A lid is wanted over the height dial of a robot mower. Datum: its hinge axis, which lies hidden below the surface ahead of the opening; distances run backward and up from it.

- Opening: from 15.6 to 143 mm back; 108 mm wide in front, 184 mm at 115 mm back, 128 mm at the rear. The surface at its middle rises from 13 to 26 mm above the axis.
- Hinge: two fixed lugs, 4 mm wide, 41 mm each side of the middle, with pins 3 mm across and 12 mm long.
- Stop pins, 3 mm across, in the same lugs: 15.8 mm back, 2.2 mm up.
- Floor that carries the lugs: 2.4 mm thick, its top 11.6 mm below the axis. A slot on both sides of each lug, 4.4 mm wide and starting 2.2 mm from the lug's middle, runs from 30 mm behind the axis to 13 mm ahead of it; below the floor there is room for what swings through.
- It must open by 96° and stay open, and shut without a latch to work. Two magnets, 6 mm across, face up at 114 mm back, 9 mm up, 58 mm each side.
- Knob beneath: 62 mm across, axis 79 mm back, top at 12 mm.
- A finger lifts the rear edge. Sun and rain.
- 60,000 a year.

The axis lies ahead of the opening and under the fixed surface, so a plain hinge would strike the panel's edge. Four arms curve beneath that edge instead, two astride each lug. Their inner radius is 21.5 mm, which lets them swing round it.

Each arm is 3.4 mm wide and runs out under the lid as a rib 90 mm long, which spreads the load of a hand on the open lid. The legs meet the stop pins at 96°. By then the lid's weight has passed over the axis and keeps it open.

ASA suits the sun. The skin is 2.2 mm thick, follows the surrounding surface and leaves a 1 mm gap, wider at the hinge. It is injection moulded, with a slide at each side for the eyes and bends of the arms.

Two bosses each take a small steel screw, whose head the magnet holds. A round notch in the rear edge gives the finger its place.

The part in build123d (millimetres):

```python
"""Height lid.

x runs forward from the mower's rear axle, y to its left and z up from the ground; the hinge axis lies at x = 214, z = 217.
"""

import math
from bisect import bisect
from functools import cache
from build123d import *

CUT = Mode.SUBTRACT
SIDES = (1, -1)
DRAFT = 1
FAR = 450
TINY = (1.7, 2.7, 4.8)
DECK_Z = 229
DECK = [(20, 229), (82, 228), (151, 222.5), (212, 213), (270, 200), (317, 185), (353, 172), (400, 152)]
PANEL_WALL = 2.2
HUMP = [(-90, 80, 65, 242.5, 1.5), (-12, 81, 65, 242.3, 2), (10, 87, 64.5, 242.2, 2), (32, 96, 64, 242, 2.2), (60, 96, 63.5, 241.3, 2.4), (100, 92, 61.5, 239, 2.6),
        (140, 85, 59.5, 235.3, 2.8), (192, 70.5, 54, 228.3, 3), (236, 52, 44, 216.5, 2.2), (274, 31, 29, 200.2, 0.8), (292, 22, 20, 190, 0.5)]
KEYPAD_LID = [(-55.5, 0), (-55.5, 46.5), (-74, 46.5), (-74, 79.5), (-12, 80.5), (10, 87), (28, 95), (42, 95.5), (60, 64), (60.5, 0)]
KEYPAD_LID_CORNERS = {1: 1, 2: 1, 3: 13, 4: 0, 7: 7, 8: 3}
HEIGHT_LID = [(72, 0), (72, 63), (99, 91), (145, 83.5), (187, 71.5), (192, 53), (194.5, 0)]
HEIGHT_LID_CORNERS = {1: 3, 2: 4, 4: 5, 5: 8}
FINGER = (64.5, 16)
HEIGHT_HINGE = (214, 217, 41)
HEIGHT_EDGE = (193.5, 3.9, 9.5)
HINGE_PIN = (3, 12)
ARM_WIDTH = 3.4
LEG_DEPTH = 9
ARM_PITCH = 8.4
ARM_RELIEF = 1
EYE_R = 3.3
LID_SWING, STOP_PIN_R, STOP_PIN_RISE, LID_RIB = 96, 16, 8, (90, 1.8)
LID_RESTS, REST_Z, STRIKER_HEAD = [(-56, 58), (100, 58)], 226, 1.8


def slope(degrees):
    return math.tan(math.radians(degrees))


def polar(r, degrees):
    return r * math.cos(math.radians(degrees)), r * math.sin(math.radians(degrees))


def along(table, x):
    """The columns of a table at x, on a smooth curve through its rows."""
    k = min(max(bisect([row[0] for row in table], x) - 1, 0), len(table) - 2)
    before, a, b, after = table[max(k - 1, 0)], table[k], table[k + 1], table[min(k + 2, len(table) - 1)]
    h = b[0] - a[0]
    t = (x - a[0]) / h
    values = [(1 + 2 * t) * (1 - t) ** 2 * a[i] + t * t * (3 - 2 * t) * b[i] + h * t * (1 - t) ** 2 * (b[i] - before[i]) / (b[0] - before[0])
              + h * t * t * (t - 1) * (after[i] - a[i]) / (after[0] - a[0]) for i in range(1, len(a))]
    return values if len(values) > 1 else values[0]


def deck(x):
    return DECK_Z if x <= DECK[0][0] else along(DECK, x)


def loop(half):
    """A whole ring from its left half."""
    return [Vector(*p) for p in half] + [Vector(p[0], -p[1], *p[2:]) for p in half[-2:0:-1]]


def runs(points, corners, pace=None):
    """Splines through a ring's points, from corner to corner."""
    n, pace = len(points), pace or points
    stops = sorted({*corners, *(-k % n for k in corners)})
    edges = []
    for a, b in zip(stops, stops[1:] + [stops[0] + n]):
        steps = [0]
        for k in range(a, b):
            steps.append(steps[-1] + (pace[(k + 1) % n] - pace[k % n]).length)
        through = [points[k % n] for k in range(a, b + 1)]
        edges.append(Edge.make_line(*through) if b - a == 1 else Edge.make_spline(through, parameters=steps))
    return Wire(edges)


def inset(points, by):
    """A level ring, moved inward."""
    moved = []
    for k, p in enumerate(points):
        a, b = [Vector(d.Y, -d.X).normalized() for d in (p - points[k - 1], points[(k + 1) % len(points)] - p)]
        moved.append(p + (a + b) * (by / (1 + a.dot(b))))
    return moved


def outline(half, corners, inside=0):
    """A symmetric outline: smooth between its corners, which have the radii given."""
    points = inset(loop(half), inside)
    face = Face(runs(points, corners))
    for k, radius in corners.items():
        if radius:
            face = face.fillet_2d(radius, [min(face.vertices(), key=lambda v: (Vector(v) - points[i]).length) for i in {k, -k}])
    return face if face.normal_at().Z > 0 else -face


def across(edges, half=FAR):
    """A side view (x, z), drawn out to both sides."""
    face = Plane.XZ * Face(Wire(edges))
    return Solid.extrude(face.translate((0, -half, 0)), (0, 2 * half, 0))


def lengthwise(edges, x0, x1):
    """A front view (y, z), drawn out along x."""
    return Solid.extrude(Plane.YZ.offset(x0) * Face(Wire(edges)), (x1 - x0, 0, 0))


def lines(*points):
    return [Edge.make_line(a, b) for a, b in zip(points, points[1:])]


def prism(face, z0=0, z1=300):
    return Solid.extrude(face.translate((0, 0, z0)), (0, 0, z1 - z0))


def cone(x, y, z0, z1, d, draft=DRAFT):
    """A round boss or hole that is d across at z1 and widens toward z0."""
    plane = Plane((x, y, z0), z_dir=(0, 0, 1 if z1 > z0 else -1))
    if not draft:
        return Solid.make_cylinder(d / 2, abs(z1 - z0), plane)
    return Solid.make_cone(d / 2 + abs(z1 - z0) * slope(draft), d / 2, abs(z1 - z0), plane)


def pilot(x, y, mouth, end, size):
    """The cored hole of a thread-forming screw; it narrows from its mouth."""
    return cone(x, y, mouth, end, size[0] + 0.12 - 2 * abs(end - mouth) * slope(0.6), 0.6)


def rod(start, way, d, length):
    return Solid.make_cylinder(d / 2, length, Plane(start, z_dir=way))


def wedge(y, width, z_wide, draft=0.6):
    """A slice across y that has this width at z_wide and narrows downward (upward, if draft is negative)."""
    half = lambda z: width / 2 + (z - z_wide) * slope(draft)
    return lengthwise(lines(*[(y + side * half(z), z) for side, z in ((1, z_wide - 60), (1, z_wide + 60), (-1, z_wide + 60), (-1, z_wide - 60), (1, z_wide - 60))]), -FAR, FAR)


@cache
def under_deck(depth=0):
    curve = [(x, z - depth) for x, z in DECK]
    return across([Edge.make_spline(curve, tangents=[(1, 0), (1, -0.45)]), *lines(curve[-1], (curve[-1][0], 0), (-200, 0), (-200, DECK_Z - depth), curve[0])])


@cache
def hump(wall=0):
    """The raised middle of the mower's top, which this lid and the fixed surface round it are cut from."""
    sections = []
    for k in range(25):
        x = HUMP[0][0] + k * (HUMP[-1][0] - HUMP[0][0]) / 24
        base, half, z, crown = along(HUMP, x)
        fall = Vector(base - half + 1, -max(z - deck(x), 0) - 1).normalized()
        edge = Vector(half + wall * fall.Y / (1 + fall.X), z - wall)
        foot = edge + fall * ((z - deck(x) + 9) / -fall.Y if z - deck(x) > 0 else 9 / -fall.Y)
        wire = Wire([Edge.make_three_point_arc((-edge.X, edge.Y), (0, edge.Y + crown), edge), *lines(edge, foot, (-foot.X, foot.Y), (-edge.X, edge.Y))])
        sections.append(Plane.YZ.offset(x) * wire)
    x, z, r = KEYPAD_LID[2][0], DECK_Z, 15.5
    rear = across([Edge.make_three_point_arc((x + wall, z), (x + r - (r - wall) * 0.707, z + (r - wall) * 0.707), (x + r, z + r - wall)),
                   *lines((x + r, z + r - wall), (x + 3 * r, z + 2 * r - wall), (FAR, z + 2 * r - wall), (FAR, 100), (x + wall - 3, 100), (x + wall, z))])
    return Solid.make_loft(sections) & rear


def arm_places(hinge):
    return [side * hinge[2] + way * ARM_PITCH / 2 for side in SIDES for way in SIDES]


def leg_point(hinge, down, ahead):
    """A point of an arm's leg, which leans forward so that it meets the stop pin at the lid's full swing."""
    lean = LID_SWING - 90 - STOP_PIN_RISE + math.degrees(math.asin((EYE_R + HINGE_PIN[0] / 2) / STOP_PIN_R))
    (a, b), (c, d) = polar(down, lean - 90), polar(ahead, lean)
    return hinge[0] + a + c, hinge[1] + b + d


def bend_radius(hinge, edge):
    """Inside an arm's bend, which swings round the panel's edge."""
    return hinge[0] - edge[0] + ARM_RELIEF


def arm_toe(hinge, edge):
    return leg_point(hinge, bend_radius(hinge, edge) + 3, LEG_DEPTH - EYE_R)


def lid_level(x, depth=0):
    """Just inside a lid's skin, or this far under it."""
    return x, along(HUMP, x)[2] + 0.3 - depth


@cache
def swan_neck(hinge, edge):
    """The side view of an arm that curves under the panel's edge to its pin, drawn out to both sides."""
    (x, z, _), r, depth = hinge, bend_radius(hinge, edge), edge[2]
    heel, eye = leg_point(hinge, math.sqrt(r * r - EYE_R ** 2), -EYE_R), (leg_point(hinge, 0, -EYE_R), leg_point(hinge, 0, EYE_R))
    inner, outer, sole = (edge[0], z + math.sqrt(r * r - (r - ARM_RELIEF) ** 2)), (x - r - depth, z), leg_point(hinge, r + depth, 0)
    view = Face(Wire([*lines(inner, lid_level(inner[0] - 0.2), lid_level(outer[0] - 0.3), outer), Edge.make_three_point_arc(outer, (x, z - r - depth), sole),
                      *lines(sole, arm_toe(hinge, edge), leg_point(hinge, STOP_PIN_R - 3, LEG_DEPTH - EYE_R), eye[1]), Edge.make_three_point_arc(eye[1], (x, z + EYE_R), eye[0]),
                      *lines(eye[0], heel), Edge.make_three_point_arc(heel, Vector(x, z) + Vector(polar(r, 225)), inner)]))
    return across(view.fillet_2d((r - STOP_PIN_R) / 2, [view.vertices().sort_by_distance(heel)[0]]).edges(), 150)


@cache
def swan_necks(hinge, edge):
    """Four arms, each running out in a rib under the lid."""
    (x, z, _), (length, width), root = hinge, LID_RIB, edge[0] - edge[2] + 2
    stations = [(root - length * k / 4, edge[2] * (1 - k / 4) + 0.2) for k in range(5)]
    rib = across(lines(*[lid_level(at) for at, _ in stations], *[lid_level(*station) for station in stations[::-1]], lid_level(root)), 150)
    with BuildPart() as arms:
        for y in arm_places(hinge):
            add([swan_neck(hinge, edge) & wedge(y, ARM_WIDTH, z), rib & wedge(y, width, z + 8)])
        add(rod((x, -60, z), (0, 1, 0), HINGE_PIN[0] + 0.2, 120), mode=CUT)
    return arms.part


def lid_plan(name):
    return prism(outline(*{"keypad": (KEYPAD_LID, KEYPAD_LID_CORNERS), "height": (HEIGHT_LID, HEIGHT_LID_CORNERS)}[name]), 180)


@cache
def lid_outside(name):
    with BuildPart() as outside:
        add(hump() & lid_plan(name))
        if name == "height":
            add(cone(FINGER[0], 0, 250, 230, 2 * FINGER[1]), mode=CUT)
    return outside.part


@cache
def lid_inside(name):
    x, y = LID_RESTS[name == "height"]
    with BuildPart() as inside:
        add([hump(PANEL_WALL), under_deck(PANEL_WALL + 0.3)])
        # Bosses for the two steel screws that the magnets hold
        add([cone(x, side * y, 250, REST_Z + STRIKER_HEAD, TINY[2], 0.6) - pilot(x, side * y, REST_Z + STRIKER_HEAD - 0.5, 251, TINY) for side in SIDES], mode=CUT)
    return inside.part


name = "height"
hinge = HEIGHT_HINGE
edge = HEIGHT_EDGE

with BuildPart() as part:
    add(lid_outside(name))
    add(lid_inside(name), mode=CUT)
    add(swan_necks(hinge, edge))

result = part.part
```
